It draws the acetylene hose onto a cutting carriage's inlet, and must never fit the oxygen side beside it.
- Inlet thread M16 x 1.5, left-hand; the nut covers 11.5 mm of it when tight.
- Hose tail: a collar 14 mm across, whose back stands 4.5 mm beyond the inlet's end when seated. Behind it the tail is 9 mm across, barbs included.
- The nut slips on over the barbs and turns freely on the tail.
- Standard 19 mm spanner.
- Anyone must see that it is a left-hand fuel nut, by the usual sign for gas fittings.
- Acetylene at 0.4 bar; opened and closed for years.
- Quantity: 3,000 a year.

Hexagon bar of 19 mm in C360 gives the spanner flats for nothing, and the rest is lathe work. Over the thread the flats leave 1.5 mm of wall.

The length follows from the stack: 11.5 mm over the thread, 4.5 mm to the back of the collar and a 3 mm floor make 19 mm. The thread is cut 12.8 mm deep, 1.3 mm further than the inlet reaches, so the nut pulls on the cone and does not bottom on its last turn. Beyond it the 14.5 mm core clears the 14 mm collar.

The hole in the floor is 9.2 mm. It passes the barbs and leaves a bearing ring out to the collar's edge of about 87 mm².

A groove 1 mm wide runs round the middle and notches the six corners. That is the sign for left-hand fuel fittings. It stays 0.3 mm above the flats, so the wall keeps its full thickness there.

The model, in build123d:

```python
"""Fuel nut."""

import math
from dataclasses import dataclass
from build123d import *

Z = Vector(0, 0, 1)
DRAFT = 1.5  # degrees, on die castings


def cos(degrees):
    return math.cos(math.radians(degrees))


def tan(degrees):
    return math.tan(math.radians(degrees))


@dataclass(frozen=True)
class Round:
    """A turned shape about z: corners (diameter, z) from the bottom up; a third number is the radius of the arc that ends there."""

    outside: tuple
    inside: tuple = ()


def recess(d, root, z0, z1):
    """The corners of a square groove in a diameter."""
    return ((d, z0), (root, z0), (root, z1), (d, z1))


INLET = (16, 1.5)


def union_nut(across, length, floor, hole, thread):
    """From its mouth at z = 0; the outside is turned over the corners of the hexagon."""
    corners, core = across / cos(30) + 0.4, round(thread[0] - thread[1] + 0.001, 1)
    return Round(((across, 0), (corners, 0.9), (corners, length - 0.9), (across, length)), ((core, 0), (core, length - floor), (hole, length - floor), (hole, length)))


def notched(nut):
    """A left-hand nut: a groove runs round its corners."""
    (across, _), (corners, _), _, (_, length) = nut.outside
    return Round((*nut.outside[:2], *recess(corners, across + 0.6, length / 2 - 0.5, length / 2 + 0.5), *nut.outside[2:]), nut.inside)


INLET_HEX = 19
INLET_ON = 11.5
TAP_OVER = 1.3
INLET_NUT = union_nut(INLET_HEX, 19, 3, 9.2, INLET)
FUEL_NUT = notched(INLET_NUT)


def frame(at, along, across=None):
    return Plane(Vector(at), x_dir=across, z_dir=along)


def level(z):
    return Plane.XY.offset(z)


def boss(at, along, d, length, draft=DRAFT, edge=0):
    """A round boss or core, d across at `at`."""
    with BuildPart() as solid:
        with Locations(frame(at, along)):
            if draft:
                Cone(d / 2, d / 2 - length * tan(draft), length, align=(Align.CENTER, Align.CENTER, Align.MIN))
            else:
                Cylinder(d / 2, length, align=(Align.CENTER, Align.CENTER, Align.MIN))
        if edge:
            fillet(solid.faces().sort_by(Axis((0, 0, 0), along))[-1].edges(), edge)
    return solid.part


def pin(at, along, d, length):
    return boss(at, along, d, length, 0)


def lathed(shape, plane=Plane.XY):
    """A turned shape about the plane's z."""
    inside = shape.inside or ((0, shape.outside[0][1]), (0, shape.outside[-1][1]))
    corners = [*shape.outside, *inside[::-1], shape.outside[0]]
    with BuildPart() as solid:
        with BuildSketch(Plane.XZ):
            with BuildLine():
                for (d0, z0, *_), (d1, z1, *radius) in zip(corners, corners[1:]):
                    if radius:
                        RadiusArc((d0 / 2, z0), (d1 / 2, z1), -radius[0])
                    elif math.hypot(d1 - d0, z1 - z0) > 1e-6:
                        Line((d0 / 2, z0), (d1 / 2, z1))
            make_face()
        revolve(axis=Axis.Z)
    return solid.part.moved(plane.location)


def drill(holes, where=Location()):
    """Takes the holes out of the piece that is being built."""
    cuts = []
    for hole in holes:
        mouth, lead = hole.tap or hole.d, 0 if hole.flat else 1.5
        corners = [(hole.countersink, 0), (mouth, (hole.countersink - mouth) / 2)] if hole.countersink else [(mouth, -lead)]
        if hole.tap:
            corners += [(hole.tap, hole.tap_depth), (hole.d, hole.tap_depth)]
        corners += [(hole.d, hole.depth), (0, hole.depth + (0 if hole.flat else hole.d / 2 / tan(59)))]
        cuts.append(lathed(Round(tuple(corners)), frame(hole.at, hole.along)).moved(where))
    if cuts:
        add(cuts, mode=Mode.SUBTRACT)


def hexagon(across, z0, z1):
    with BuildPart() as solid:
        with BuildSketch(level(z0)):
            RegularPolygon(across / 2, 6, major_radius=False)
        extrude(amount=z1 - z0)
    return solid.part


def turned(shape, holes=(), across=0):
    """A piece off the lathe, from round or hexagon bar, with its drilled holes."""
    with BuildPart() as piece:
        add(lathed(shape))
        if across:
            add(hexagon(across, shape.outside[0][1], shape.outside[-1][1]), mode=Mode.INTERSECT)
        drill(holes)
    return piece.part


shape = FUEL_NUT
across = INLET_HEX
thread = INLET
depth = INLET_ON + TAP_OVER

with BuildPart() as nut:
    add(turned(shape, across=across))
    add(pin((0, 0, 0), Z, thread[0], depth), mode=Mode.SUBTRACT)

result = nut.part
```
